This part carries the three arm drives of a ceiling-hung delta robot, 67 kg in all. Datum: the robot's vertical axis at shoulder height; y runs along each shoulder axis from the arm's mid-plane toward the motor.

- Shoulder axes: level, 120 degrees apart, tangent to a 139 mm radius.
- Reducers: 90 mm pilot; 118 mm collar seated at y = 53 by eight M5 screws on a 109 mm circle.
- Arm: its side is at y = 24.
- Oval motor cover, 137 x 173 mm: closes at y = 133 by six M3 screws, four of them 64 mm to the side and 18 mm up or down from the shoulder axis, and two 82 mm straight above and below it.
- Frame, 209 mm up: four pairs of M12 bolts on 242 mm radius, 24 mm apart. It is two beams up to 80 mm wide, or a plate with a 200 mm window, since the lid's sockets stand 22 mm above the rim.
- Lid on top: 414 x 6 mm, twelve M5 on 197 mm radius.
- Hatch below: 150 x 6 mm, six M4 on 70 mm radius.
- Ports below, for the tool's air, its signals and the axis 4 cable: three M14 x 1 on 92 mm radius, one beside each arm.

Leads run inside to the motors. Each drive peaks at 170 N m. Keep out dust and splashes. Limit 45 kg; 300 a year, cheaply.

The weight limit leaves room for grey iron, which is cheaper than aluminium and stiffer at the same wall. At 300 a year a sand casting with simple patterns pays. Bowl and brackets are one piece, so no bolted joint lies between the three shoulders.

The bowl has 8 mm walls and six 7 mm ribs. Hollow columns lead the cables from it into the drive pockets. These are cored about 114 mm wide, too narrow for the 118 mm collar, so a 120 mm way is bored from the mouth together with the reducer's seat. That also removes the effect of a shifted core.

The bracket's face stands at y = 27, 3 mm clear of the arm. The lugs' pads rise 11 mm above the rim, so that only they touch the frame, and 24 mm of iron lies under each bolt head. Lid and hatch seat on bare metal, with their gaskets in rebates inside the screws.

The part in FreeCAD (millimetres):

```python
"""Base."""

import math
import FreeCAD as App
import Part
from FreeCAD import Vector

LEGS = (0, 120, 240)
SHOULDER_R = 139
DRUM_R, LIP_R, LIP_Z, LIP_H, LIP_EDGE, RIM_Z = 219.5, 226, 145, 8, 6, 198
KEEL_R, KEEL_Z = 108, 39  # flat bottom of the cone
RELIEF_X, RELIEF_Z = 80, 107  # flat over each pod
DRAFT = math.tan(math.radians(1))
LUGS, LUG_AT, LUG_R, LUG_Z, LUG_BLEND = (45, 135, 225, 315), 208, 52, 172, 12
PAD_FROM, PAD_Z = 216, 209
MOUNT_AT, MOUNT_PITCH, MOUNT_D, MOUNT_SINK_D, MOUNT_SINK = 242, 24, 13.5, 20, 13  # for M12 cap screws, ISO 4762
BASE_WALL, OPENING_R, LEDGE_Z = 8, 184, 178
RIBS, RIB_T, RIB_Z = (0, 75), 7, 158
LID_R, LID_T, LID_PLAY, LID_SCREW_R, LID_SCREWS = 207, 6, 1, 197, 12
REBATE_R, LID_GASKET_T, SQUEEZE = 191, 2, 0.8  # lid and hatch seat on bare metal, and their gaskets lie in rebates inside the screws
HATCH_R, HATCH_OPENING_R, HATCH_REBATE_R, HATCH_SCREW_R, HATCH_SCREWS, HATCH_RING_R, HATCH_RING_H = 75, 60, 65, 70, 6, 84, 16
KEEL_SPOT = 2  # depth of the hatch's seat and of the ports' spot faces
FLOOR_Z, HATCH_Z = KEEL_Z + BASE_WALL, KEEL_Z + KEEL_SPOT
LID_Z = RIM_Z - LID_T
REBATE_Z, HATCH_REBATE_Z = LID_Z - SQUEEZE * LID_GASKET_T, HATCH_Z + SQUEEZE * LID_GASKET_T
EARTH_R, EARTH_TURN, EARTH_Z, EARTH_SPOT_D, EARTH_TAB_W, EARTH_TAB_H = 170, 45, 182, 22, 20, 14  # a tab under the ledge, spot faced and left bare
PORT_AT = (85, -35)
PORT_SPOT_D = 21
POD_R, POD_RISE, POD_TAPER = 68.5, 18, math.tan(math.radians(2.5))
FACE_Y, FACE_R, BEVEL_Y, BEVEL_EDGE = 27, 52, 41, 5
COLUMN_Y, FLARE_R, MOUTH_Y, COLUMN_BLEND = 89, 42, 133, 4
POCKET_R, MOUTH_R, POCKET_Y, COLUMN_WALL, CABLE_BEVEL, ROOT_R = 57, 58, 56, 10, 30, 3  # as cast; the reducer's way through it is bored with its seat
SEAT_D, SEAT_Y, THROAT_D, THROAT_Y = 120, 53, 68, 34
ZERO_R, ZERO_D, ZERO_TURN, ZERO_DEPTH = 61, 8, -85, 12  # to zero its encoder the arm is lowered onto a loose pin in this hole
STOP_R, STOP_TURN, STOP_SINK_D = 55, -125, 13  # seat of a transport stop
COVER_SCREW_R = 64
REDUCER_PILOT_D = 90
COLLAR_PCD = 109
COLLAR_SCREWS = 8
PORT_M = 14
LEAD_IN = 0.5
PITCH = {3: 0.5, 4: 0.7, 5: 0.8, 6: 1}
UP, DOWN = (0, 0, 1), (0, 0, -1)


def polar(r, turn):
    return r * math.cos(math.radians(turn)), r * math.sin(math.radians(turn))


def ring_of(r, count, start=0):
    return [polar(r, start + 360 * k / count) for k in range(count)]


def spun(shape, turns):
    """Copies of the shape, turned about z."""
    return [shape.rotated(Vector(0, 0, 0), Vector(0, 0, 1), turn) for turn in turns]


def outlined(*corners):
    """The face in XY with these (x, y) corners; a third number rounds the corner by that radius."""
    points = [Vector(c[0], c[1], 0) for c in corners]
    count = len(points)
    bends = []
    for k, c in enumerate(corners):
        at = points[k]
        if len(c) < 3:
            bends.append([at])
            continue
        r = c[2]
        back = (points[k - 1] - at).normalize()
        ahead = (points[(k + 1) % count] - at).normalize()
        half = back.getAngle(ahead) / 2
        reach = r / math.tan(half)
        middle_of_arc = at + (back + ahead).normalize() * (r / math.sin(half) - r)
        bends.append([at + back * reach, middle_of_arc, at + ahead * reach])
    edges = []
    for k, bend in enumerate(bends):
        if len(bend) == 3:
            edges.append(Part.Arc(*bend).toShape())
        edges.append(Part.LineSegment(bend[-1], bends[(k + 1) % count][0]).toShape())
    return Part.Face(Part.Wire(edges))


def revolved(face, axis, angle=360):
    return Part.makeSolid(face.revolve(Vector(0, 0, 0), Vector(*axis), angle))


def turned(*outline):
    """The body of revolution about z with these (radius, z) corners."""
    return revolved(outlined(*outline).rotated(Vector(0, 0, 0), Vector(1, 0, 0), 90), UP)


def bore(at, along, *outline):
    """The tool for a hole with these (radius, depth) corners."""
    tool = turned((0, 0), *outline, (0, outline[-1][1]))
    place = App.Placement(Vector(*at), App.Rotation(Vector(0, 0, 1), Vector(*along)))
    return tool.transformed(place.toMatrix())


def tapped(at, along, m, thread, through=False, sink=0):
    outline = [(m / 2, 0), (m / 2, thread)]
    if sink:
        outline[:1] = [(sink / 2, 0), (m / 2, (sink - m) / 2)]
    if not through:
        core = round(m - PITCH[m], 2) / 2
        outline += [(core, thread), (core, thread + 3 * PITCH[m])]
    return bore(at, along, *outline)


def middle(edge):
    return edge.valueAt((edge.FirstParameter + edge.LastParameter) / 2)


def ridges(body):
    """The sharp outside edges of a room, which are the inside corners of the piece round it."""
    found = []
    for edge in body.Edges:
        pair = body.ancestorsOfType(edge, Part.Face)
        if len(pair) != 2 or edge.Length <= 3:
            continue
        mid = middle(edge)
        a, b = [face.normalAt(*face.Surface.parameter(mid)) for face in pair]
        if a.dot(b) < 0.97 and not body.isInside(mid + (a - b).normalize() * 0.3, 1e-6, True):
            found.append(edge)
    return found


def across(half):
    """The whole section of a half one, whose corners run from the mouth to the back."""
    return outlined(*half, *[(-c[0], *c[1:]) for c in reversed(half)])


def stadium(half):
    """A half section in (radius, y), carried round the upright oval of a pod."""
    section = outlined((0, half[0][1]), *half, (0, half[-1][1]))
    top, bottom = [revolved(section, (0, -way, 0), 180).translated(Vector(0, 0, way * POD_RISE)) for way in (1, -1)]
    sides = across(half).translated(Vector(0, 0, -POD_RISE)).extrude(Vector(0, 0, 2 * POD_RISE))
    return top.fuse([bottom, sides]).removeSplitter()


def pod_r(y):
    return POD_R - POD_TAPER * (MOUTH_Y - y)


def pocket_r(y):
    return POCKET_R + (MOUTH_R - POCKET_R) * (y - POCKET_Y) / (MOUTH_Y - POCKET_Y)


def hanger(half, radius, back, flare, top, run_out=0, bevelled=False):
    """A pod of that half section on a column that rises to top, with a hollow flare between the column's back and the pod; above the flare the back leans in by run_out."""
    if bevelled:
        ease = [(radius(back + flare), back + flare), (radius(back) + flare, back)]
    else:
        ease = [(radius(back), back, flare)]
    room = outlined((radius(MOUTH_Y + flare), MOUTH_Y + flare), *ease, (radius(back) + flare + 2, back), (190, back - run_out), (190, MOUTH_Y + flare))
    body = across(half).translated(Vector(0, 0, POD_RISE)).extrude(Vector(0, 0, top - POD_RISE))
    body = body.cut(revolved(room, (0, -1, 0), 180).translated(Vector(0, 0, POD_RISE))).removeSplitter()
    return body.fuse(stadium(half)).removeSplitter()


COVER_SCREWS = [(x * COVER_SCREW_R, z * POD_RISE) for x in (-1, 1) for z in (-1, 1)] + [(0, z * (POD_RISE + COVER_SCREW_R)) for z in (-1, 1)]
COLLAR_HOLES = ring_of(COLLAR_PCD / 2, COLLAR_SCREWS, 180 / COLLAR_SCREWS)
LID_HOLES, HATCH_HOLES = ring_of(LID_SCREW_R, LID_SCREWS), ring_of(HATCH_SCREW_R, HATCH_SCREWS)


def on_bracket(x, y, z):
    return SHOULDER_R + x, y, z


def round_the_base(bores):
    return [b for tool in bores for b in spun(tool, LEGS)]


(ZERO_X, ZERO_Z), (STOP_X, STOP_Z) = polar(ZERO_R, ZERO_TURN), polar(STOP_R, STOP_TURN)
MOUTH_BORES = [tapped(on_bracket(x, MOUTH_Y, z), (0, -1, 0), 3, 10) for x, z in COVER_SCREWS]
SEAT_BORES = [tapped(on_bracket(x, SEAT_Y, z), (0, -1, 0), 5, 11) for x, z in COLLAR_HOLES]
FACE_BORES = [bore(on_bracket(ZERO_X, FACE_Y, ZERO_Z), (0, 1, 0), (ZERO_D / 2, 0), (ZERO_D / 2, ZERO_DEPTH)),
              tapped(on_bracket(STOP_X, FACE_Y, STOP_Z), (0, 1, 0), 6, 14, sink=STOP_SINK_D)]
LID_BORES = [tapped((x, y, LID_Z), DOWN, 5, 8) for x, y in LID_HOLES]
HATCH_BORES = [tapped((x, y, HATCH_Z), UP, 4, 8) for x, y in HATCH_HOLES]
EARTH_AT = (*polar(EARTH_R, EARTH_TURN), EARTH_Z)
EARTH_BORE = tapped(EARTH_AT, DOWN, 5, EARTH_TAB_H, through=True)
PORT_BORES = round_the_base([tapped((*PORT_AT, HATCH_Z), UP, PORT_M, FLOOR_Z - HATCH_Z + 1, through=True)])  # they run out in the root of the hatch's ring
SPOT_FACES = [bore(EARTH_AT, UP, (EARTH_SPOT_D / 2, 0), (EARTH_SPOT_D / 2, KEEL_SPOT)),
              *round_the_base([bore((*PORT_AT, HATCH_Z), DOWN, (PORT_SPOT_D / 2, 0), (PORT_SPOT_D / 2, KEEL_SPOT))])]
MOUNT_BORES = [b for side in (-1, 1) for b in spun(bore(
    (MOUNT_AT, side * MOUNT_PITCH / 2, LUG_Z), UP,
    (MOUNT_SINK_D / 2 + LEAD_IN, 0), (MOUNT_SINK_D / 2, LEAD_IN), (MOUNT_SINK_D / 2, MOUNT_SINK),
    (MOUNT_D / 2, MOUNT_SINK), (MOUNT_D / 2, PAD_Z - LUG_Z)), LUGS)]
BASE_BORES = round_the_base(MOUTH_BORES + SEAT_BORES + FACE_BORES) + LID_BORES + HATCH_BORES + [EARTH_BORE] + PORT_BORES + SPOT_FACES + MOUNT_BORES


def base_skin():
    """The outside of the casting."""
    bevel = [(pod_r(BEVEL_Y), BEVEL_Y, BEVEL_EDGE), (FACE_R, FACE_Y, BEVEL_EDGE)]
    bracket = hanger([(pod_r(MOUTH_Y), MOUTH_Y)] + bevel, pod_r, COLUMN_Y, FLARE_R, RELIEF_Z + 2 * COLUMN_BLEND, 20)
    plan = across([(pod_r(COLUMN_Y), COLUMN_Y, COLUMN_BLEND)] + bevel)
    top = PAD_Z
    bowl = turned((0, KEEL_Z), (KEEL_R, KEEL_Z, LIP_EDGE), (LIP_R, LIP_Z, LIP_EDGE), (DRUM_R, LIP_Z + LIP_H, LIP_EDGE),
                  (DRUM_R - DRAFT * (top - LIP_Z - LIP_H), top), (0, top))

    height = top - RIM_Z + 1
    squares = []
    for half, z in ((PAD_FROM, RIM_Z), (PAD_FROM + height * math.tan(math.radians(3)), RIM_Z + height)):
        squares.append(Part.makePolygon([Vector(x * half, y * half, z) for x, y in ((-1, -1), (1, -1), (1, 1), (-1, 1), (-1, -1))]))
    inside_pads = Part.makeLoft(squares, True, True).rotated(Vector(0, 0, 0), Vector(0, 0, 1), LUGS[0])
    above_rim = Part.makeCylinder(DRUM_R + 1, height, Vector(0, 0, RIM_Z))
    above_rim = above_rim.cut(spun(Part.makeCylinder(LUG_R + 2, height, Vector(LUG_AT, 0, RIM_Z)), LUGS))
    above_rim = above_rim.fuse(inside_pads).removeSplitter()

    column = plan.translated(Vector(SHOULDER_R, 0, POD_RISE)).extrude(Vector(0, 0, LIP_Z - POD_RISE))
    columns = spun(column, LEGS)
    base = bowl.fuse(columns).removeSplitter()
    # where the columns meet the bowl
    roots = [e for e in base.Edges if e.BoundBox.ZMin > KEEL_Z - 1
             and min(c.distToShape(Part.Vertex(middle(e)))[0] for c in columns) < 0.01]
    base = base.makeFillet(COLUMN_BLEND, roots)

    lug = Part.makeCone(LUG_R, LUG_R - DRAFT * (top - LUG_Z), top - LUG_Z)
    lug = lug.rotated(Vector(0, 0, 0), Vector(0, 0, 1), 180).translated(Vector(LUG_AT, 0, LUG_Z))
    base = base.fuse(spun(lug, LUGS)).removeSplitter()
    roots = []
    for e in base.Edges:
        mid = middle(e)
        if LUG_Z - 1 < mid.z < top - 1 and abs(math.hypot(mid.x, mid.y) - DRUM_R) < 1.5 and abs(mid.y) > 1:
            roots.append(e)
    base = base.makeFillet(LUG_BLEND, roots)
    base = base.cut(above_rim).removeSplitter()

    relief = Part.makeBox(LIP_R, LIP_R, LIP_R, Vector(RELIEF_X, COLUMN_Y, RELIEF_Z - LIP_R))
    base = base.cut(spun(relief, LEGS)).removeSplitter()
    return base.fuse(spun(bracket.translated(Vector(SHOULDER_R, 0, 0)), LEGS)).removeSplitter()


WALL_R = DRUM_R - BASE_WALL


def bowl_room():
    """The inside of the bowl, with its ribs, the earth tab and the hatch's ring and opening"""
    slope = (LIP_Z - KEEL_Z) / (LIP_R - KEEL_R)
    floor_r = KEEL_R + (BASE_WALL - BASE_WALL * math.hypot(1, slope)) / slope
    knee_z, ring_z = FLOOR_Z + (WALL_R - floor_r) * slope, KEEL_Z + HATCH_RING_H
    room = turned((0, KEEL_Z), (HATCH_OPENING_R, KEEL_Z), (HATCH_OPENING_R, ring_z), (HATCH_R, ring_z), (HATCH_RING_R, FLOOR_Z),
                  (floor_r, FLOOR_Z, 5), (WALL_R, knee_z, 5), (WALL_R, LEDGE_Z, 5),
                  (OPENING_R, LEDGE_Z), (OPENING_R, RIM_Z), (0, RIM_Z))

    x, y = RELIEF_X - BASE_WALL, COLUMN_Y - BASE_WALL
    relief = outlined((x, y, BASE_WALL), (x + LIP_R, y, BASE_WALL), (x + LIP_R, y + LIP_R, BASE_WALL), (x, y + LIP_R, BASE_WALL))
    relief = relief.extrude(Vector(0, 0, RELIEF_Z + BASE_WALL))

    rib = outlined((HATCH_REBATE_R, KEEL_Z), (DRUM_R, KEEL_Z), (DRUM_R, RIB_Z), (OPENING_R, RIB_Z), (HATCH_REBATE_R, ring_z + BASE_WALL))
    rib = rib.rotated(Vector(0, 0, 0), Vector(1, 0, 0), 90).translated(Vector(0, -RIB_T / 2, 0)).extrude(Vector(0, RIB_T, 0))

    tab_z, tab_h = EARTH_Z - EARTH_TAB_H, EARTH_TAB_H + KEEL_SPOT
    tab = Part.makeCylinder(EARTH_TAB_W / 2, tab_h, Vector(EARTH_R, 0, tab_z))
    tab = tab.fuse(Part.makeBox(DRUM_R - EARTH_R, EARTH_TAB_W, tab_h, Vector(EARTH_R, -EARTH_TAB_W / 2, tab_z))).removeSplitter()

    room = room.cut(spun(relief, LEGS)).removeSplitter()
    room = room.cut(spun(rib, [leg + turn for leg in LEGS for turn in RIBS])).removeSplitter()
    room = room.cut(spun(tab, [EARTH_TURN])).removeSplitter()
    return room.makeChamfer(ROOT_R, [e for e in ridges(room) if KEEL_Z + 1 < middle(e).z < RIM_Z - 1])  # the roots' fillets are drawn flat


def bracket_room():
    """The first leg's drive pocket and its cable way up into the bowl"""
    half = [(pocket_r(MOUTH_Y), MOUTH_Y), (POCKET_R, POCKET_Y, ROOT_R)]
    pocket = hanger(half, pocket_r, COLUMN_Y - COLUMN_WALL, CABLE_BEVEL, LIP_Z + 10, bevelled=True)
    limits = turned((0, -LIP_Z), (2 * LIP_R, -LIP_Z), (2 * LIP_R, RELIEF_Z - 20), (LIP_R, RELIEF_Z - 20),
                    (WALL_R - 2, RELIEF_Z + 25), (WALL_R - 2, RIM_Z), (0, RIM_Z))
    return pocket.translated(Vector(SHOULDER_R, 0, 0)).common(limits).removeSplitter()


seat = turned((0, FACE_Y), (THROAT_D / 2, FACE_Y), (THROAT_D / 2, THROAT_Y), (REDUCER_PILOT_D / 2, THROAT_Y), (REDUCER_PILOT_D / 2, SEAT_Y - LEAD_IN), (REDUCER_PILOT_D / 2 + LEAD_IN, SEAT_Y),
              (SEAT_D / 2, SEAT_Y), (SEAT_D / 2, MOUTH_Y), (0, MOUTH_Y))
seat = seat.rotated(Vector(0, 0, 0), Vector(1, 0, 0), -90).translated(Vector(SHOULDER_R, 0, 0))

base = base_skin()
base = base.cut(bowl_room()).removeSplitter()
base = base.cut(spun(bracket_room(), LEGS)).removeSplitter()
base = base.cut(turned((0, REBATE_Z), (REBATE_R, REBATE_Z), (REBATE_R, LID_Z), (LID_R + LID_PLAY, LID_Z), (LID_R + LID_PLAY, RIM_Z - LEAD_IN), (LID_R + LID_PLAY + LEAD_IN, RIM_Z), (0, RIM_Z))).removeSplitter()
base = base.cut(turned((0, KEEL_Z), (HATCH_R + LID_PLAY, KEEL_Z), (HATCH_R + LID_PLAY, HATCH_Z), (HATCH_REBATE_R, HATCH_Z), (HATCH_REBATE_R, HATCH_REBATE_Z), (0, HATCH_REBATE_Z))).removeSplitter()
base = base.cut(spun(seat, LEGS)).removeSplitter()
base = base.cut(BASE_BORES).removeSplitter()

result = base
Part.show(result)
```
